Two torsion springs balance a heavy lid. They lie end to end round its hinge pin, and something has to keep their coils centred on it.

- Springs: 9 mm steel wire. The coils are tightest with the lid shut, 49 mm inside, and must never bind. Together they fill the width between the hinge's bearings.
- Pin: 13.94 mm, ground.
- The bearings' inner ends are 236 mm apart.
- Each coil leans on the part with about 260 N and rubs as it winds, a quarter turn at every opening.
- The machine has a tight mass limit.
- No oil; warm and sometimes damp.

The springs leave a wide ring to fill, from a 14 mm pin out to a 49 mm coil. Steel would weigh 2.9 kg there. Aluminium 6061-T6 weighs 1.0 kg and carries 260 N easily.

A thick-walled tube does it all: 47 mm outside, 16 mm wall, sawn to length. The outside leaves the coils 1 mm all round at their tightest, and more as the lid opens. The 15 mm bore slides over the pin with about 0.5 mm all round, so it needs no machining.

At 235 mm long, it has 0.5 mm free at each end between the bearings and supports both springs over practically their whole length.

Bare aluminium would be scored by the steel wire, so the tube gets 40 µm of hard anodising.

CAD program (FreeCAD, mm):

```python
"""Arbor."""

import FreeCAD as App
import Part
from FreeCAD import Vector

ARBOR_D = 47
ARBOR_WALL = 16
ARBOR_HALF = 117.5

base = Vector(0, 0, -ARBOR_HALF)
body = Part.makeCylinder(ARBOR_D / 2, 2 * ARBOR_HALF, base)
bore = Part.makeCylinder(ARBOR_D / 2 - ARBOR_WALL, 2 * ARBOR_HALF, base)

result = body.cut(bore)
Part.show(result)
```
